Fixed stub axle for one wheel of a toy vehicle; 200 a year. Datum: hull side face and wheel axis; mm.
- Hull wall, 2 thick: a round 4.2 hole 6 below the axis, a 4.2 × 5 upright slot 6 above it, M2 inserts 12 fore and aft.
- Sprocket, middle plane 25 from the hull: bore 38.8, on lands between 9 and 12.3 either side of the middle. The bore ends there in shoulders out to 42.6 across, flat outside and a 45° cone inside.
- The sprocket goes on by hand, from outside, without tools, and must stay on.
- After that a locking blade, 4 thick and 32 deep, can be added under the M2 × 8 screws; its ears are 2 thick.
- Load 42 N up at the middle plane; wheel speed 73 rpm, in grease.
- Ends at most 50 from the hull.

A circlip or an end cap would be one more part to lose, so the hub holds the sprocket with its own barbs. A 4.2 mm slot splits it into an upper and a lower half that spring about a 2 mm web. Each barb stands 1.1 mm over the sprocket's bore, behind a 20° lead-in. PETG takes that flexing better than PLA.

The same slot takes the 4 mm blade. Once that is in, the halves can't close and they share the wheel's load.

The journal is 38.1 mm, giving 0.35 mm of play a side in grease. With the sprocket resting on the journal, barb and collar each leave 0.2 mm along the axis. The collar is a cone to match the sprocket.

The lower 4 mm dowel carries the load into the hull's wall, the upper one stops rotation, and the screws resist tilting. Open cells save material. The hub is printed on its outer face, which puts the web on top, bridged across the slot.

CAD program (CadQuery, mm):

```python
"""Hub. Its halves spring about the thin web while the sprocket is snapped on; the hub lock then blocks them."""

from math import radians, tan
import cadquery as cq

TRACK_X = 47  # middle of a track
TRACK_W = 36
RUN_FIT = 0.35
LEAD_IN, SMALL_LEAD_IN = 0.5, 0.3
BORE_R = 19.4
LAND_TO = 12.3
HULL_HALF = 22
WALL = 2
HUB_L = TRACK_X + TRACK_W / 2 - HULL_HALF
HUB_FACE_R = 18.7
BARB, BARB_LAND, BARB_LEAD = 1.1, 0.5, 20  # over the sprocket's bore
COLLAR_R, COLLAR_SLIT = 20.6, 1
SLOT_W = 4.2
CELL_R, ARC_R, HUB_WALL = 17.3, 11.2, 1.5
HUB_WEB = 2
END_PLAY = 0.2  # at barb and collar, with the sprocket down on its journals; the barb lies on a whole layer
HUB_SCREW_Y = 12
DOWEL_D = 4
DOWEL_H = 1.5
DOWEL_AT = 6
M2_CLEAR = 2.4
SIDES = (-1, 1)


def turned(points):
    """A body of revolution about Z, from its half section of (radius, z)."""
    return cq.Workplane("XZ").polyline(points).close().revolve(360, (0, 0, 0), (0, 1, 0))


middle = TRACK_X - HULL_HALF
shaft_r, lead = BORE_R - RUN_FIT, tan(radians(BARB_LEAD))
cone_top = middle - LAND_TO - END_PLAY
cone_foot = cone_top - COLLAR_R + shaft_r
catch = middle + LAND_TO + END_PLAY

# collar with its thrust cone, and the journal, which runs in silicone grease
hub = turned([(0, 0), (COLLAR_R - LEAD_IN, 0), (COLLAR_R, LEAD_IN), (COLLAR_R, cone_foot), (shaft_r, cone_top),
              (shaft_r, HUB_L - (shaft_r - HUB_FACE_R) / lead), (HUB_FACE_R, HUB_L), (0, HUB_L)])

# a barb on each half, highest where the half springs most
barb = turned([(0, catch), (shaft_r, catch), (shaft_r, catch + BARB_LAND),
               (shaft_r - (HUB_L - catch - BARB_LAND) * lead, HUB_L), (0, HUB_L)])
for s in SIDES:
    hub = hub.union(barb.translate((0, s * (BARB + RUN_FIT), 0)))

# cells
web_top = cq.Workplane("XY", origin=(0, 0, HUB_WEB))
cells = (
    web_top.circle(CELL_R).circle(ARC_R + HUB_WALL).extrude(HUB_L)
    .cut(web_top.rect(HUB_WALL, 2 * COLLAR_R).extrude(HUB_L))
    .union(web_top.circle(ARC_R).extrude(HUB_L))
    .cut(web_top.rect(2 * COLLAR_R, SLOT_W + 2 * HUB_WALL).extrude(HUB_L))
)
hub = hub.cut(cells)

# slot, with a rounded root; in the collar's rim it narrows to a slit
slot = web_top.rect(2 * HUB_FACE_R, SLOT_W).extrude(HUB_L).edges("|X and <Z").fillet(SMALL_LEAD_IN)
hub = hub.cut(slot)
half = [(COLLAR_SLIT / 2, 0), (COLLAR_SLIT / 2, cone_foot - (SLOT_W - COLLAR_SLIT) / 2), (SLOT_W / 2, cone_foot), (SLOT_W / 2, HUB_L)]
slit = half + [(-y, z) for y, z in reversed(half)]
for s in SIDES:
    hub = hub.cut(
        cq.Workplane("YZ", origin=(s * (HUB_FACE_R + WALL), 0, 0)).polyline(slit).close().extrude(WALL, both=True)
    )

# a dowel on each half, and screw holes
dowel = cq.Workplane("XY").circle(DOWEL_D / 2).extrude(-DOWEL_H).faces("<Z").edges().chamfer(LEAD_IN)
screw_hole = cq.Workplane("XY").circle(M2_CLEAR / 2).extrude(HUB_L)
for s in SIDES:
    hub = hub.union(dowel.translate((0, s * DOWEL_AT, 0)))
    hub = hub.cut(screw_hole.translate((s * HUB_SCREW_Y, 0, 0)))

result = hub
```
